Cables pass through the middle of a small hollow reducer that is packed with grease. A lining has to keep the two apart.

Count from the reducer's output face, positive into the reducer. The lining turns with the output, at up to 295°/s. Below the face, the driven shaft offers a 29 mm bore, 12 mm deep. Above it, the output has a recess of 33.4 mm, 3.1 mm deep, then a hole of 27 mm. Further up, the fast input shaft turns round the lining with a bore of 28 mm. At the far end a shaft seal, 25 x 35 x 7, sits in the fixed housing from 65 to 72 mm.

The harness needs 19 mm clear, and its wires mustn't meet a sharp edge. Room ends at 80 mm. 200 a year.

The seal asks for a 25 mm outside and the harness for at least 19 mm inside. A bore of 21 mm leaves a 2 mm wall, stiff enough to turn, and 1.5 mm of air to the fast input shaft.

I turn it from precision steel tube, C45. The lip sees only 295°/s on a 12.5 mm radius, about 65 mm/s, so the running surface needs no hardening.

The foot is 10 mm long and 0.08 mm over its 29 mm bore, a firm press that turns with the shaft and keeps grease from creeping past. Above it a collar of 33 × 3 mm drops into the output's recess. Once the shaft is screwed on, the collar is caught between the two, so the tube can't walk either way even if the press loosens.

The tube ends at 73 mm, 1 mm past the seal. Both ends of the bore have a 1 mm chamfer for the wires, and the outer edge has one of 0.5 mm. That leaves 24 mm at the tip, while a lip for a 25 mm shaft wants a lead-in from about 22.5 mm. Such a lead-in takes 1.25 mm of the wall and the wires' chamfer 1 mm, more than the 2 mm there is. So the seal must go on over a thin, tapered mounting sleeve, or the edge may cut its lip or fold it back.

The model, in build123d:

```python
"""Roll cable tube."""

import math
from collections import namedtuple
from build123d import *

DRILL_POINT = 140
LEAD_IN = 0.5
PRESS = 0.04
Reducer = namedtuple("Reducer", "flange body output length thick pilot pcd screw angles out_pcd out_screw out_count shaft tube bore web seal ratio name grams")
SMALL_REDUCER = Reducer(114, 90, 80, 42, 8, 3, 103, 5, [20, 160, 200, 245, 295, 340], 64, 5, 12, 38, 25, 21, 10, (35, 7), 43, "hollow cycloidal reducer 114, 43 to 1, 110 N m", 2600)
SMALL_CASE_T = 30


def facing(way):
    return Vector(*((1 if way[0] == "+" else -1) * (axis == way[1]) for axis in "XYZ"))


def spot(way, level, point):
    """The point of a face square to an axis, from its two other coordinates."""
    place = list(point)
    place.insert("XYZ".index(way[1]), level)
    return Vector(*place)


def spots(way, level, points):
    return [Plane(spot(way, level, p), z_dir=facing(way)).location for p in points]


def steps(start, *lengths, inside=False, lead=LEAD_IN):
    """A turned contour of (diameter, z) from (diameter, end z) steps, with its outer edges chamfered."""
    sign, points, z0 = -1 if inside else 1, [], start
    for k, (d, z1) in enumerate(lengths):
        proud = [not 0 <= n < len(lengths) or sign * (d - lengths[n][0]) > 2 * lead + 0.5 for n in (k - 1, k + 1)]
        points += [(d - sign * 2 * lead, z0), (d, z0 + lead)] if d and proud[0] else [(d, z0)]
        points += [(d, z1 - lead), (d - sign * 2 * lead, z1)] if d and proud[1] else [(d, z1)]
        z0 = z1
    return points


def bores(start, *lengths, lead=LEAD_IN):
    return steps(start, *lengths, inside=True, lead=lead)


def half_section(outside, inside=None):
    """Both contours rise in z. A third number on an outside point is the radius of the arc that ends there."""
    points = [*outside, *reversed(inside or [(0, outside[0][1]), (0, outside[-1][1])])]
    edges = []
    for (d0, z0, *_), (d1, z1, *arc) in zip(points, points[1:] + points[:1]):
        a, b = Vector(d0 / 2, 0, z0), Vector(d1 / 2, 0, z1)
        if arc:
            bulge = arc[0] - math.sqrt(arc[0] ** 2 - (b - a).length ** 2 / 4)
            edges.append(Edge.make_three_point_arc(a, (a + b) / 2 + Vector((b - a).Z, 0, (a - b).X).normalized() * bulge, b))
        elif (b - a).length > 1e-6:
            edges.append(Edge.make_line(a, b))
    return Face(Wire(edges))


def turn(outside, inside=None):
    revolve(half_section(outside, inside), Axis.Z)


def pilot_hole(cut):
    """Diameter and depth of the drill that goes first."""
    return {"drill": (cut.d, cut.depth), "tap": (round(cut.d - cut.pitch + 0.01, 1), cut.depth + 3 * cut.pitch),
            "ream": (cut.d - (0.2 if cut.d < 13 else 0.5), cut.depth + 0.5)}[cut.kind]


def machine(cuts):
    """Takes holes, threads, seats and counterbores out of the part."""
    for cut in cuts:
        if cut.kind in ("sink", "bore"):
            contour = [(cut.d, -cut.depth)]
        else:
            d, depth = pilot_hole(cut)
            contour = [(0, -depth - d / 2 / math.tan(math.radians(DRILL_POINT / 2))), (d, -depth), (d, -cut.depth), (cut.d, -cut.depth)]
        contour += [(cut.d, -LEAD_IN), (cut.d + 2 * LEAD_IN, 0)] if cut.kind == "bore" else [(cut.d, 0)]
        tool = Solid.revolve(half_section(contour), 360, Axis.Z)
        add([place * tool for place in spots(cut.way, cut.level, cut.points)], mode=Mode.SUBTRACT)


def cable_tube(reducer, top):
    """Pressed into the output's link; its collar is caught under the output, and the lip seal runs on its end."""
    return steps(-reducer.web, (reducer.tube + 4 + 2 * PRESS, 0), (reducer.tube + 8, 3), (reducer.tube, top)), bores(-reducer.web, (reducer.bore, top), lead=1)


ROLL_TUBE = cable_tube(SMALL_REDUCER, SMALL_REDUCER.length + SMALL_CASE_T + 1)
contours = ROLL_TUBE
cuts = ()

with BuildPart() as piece:
    turn(*contours)
    machine(cuts)

result = piece.part
```
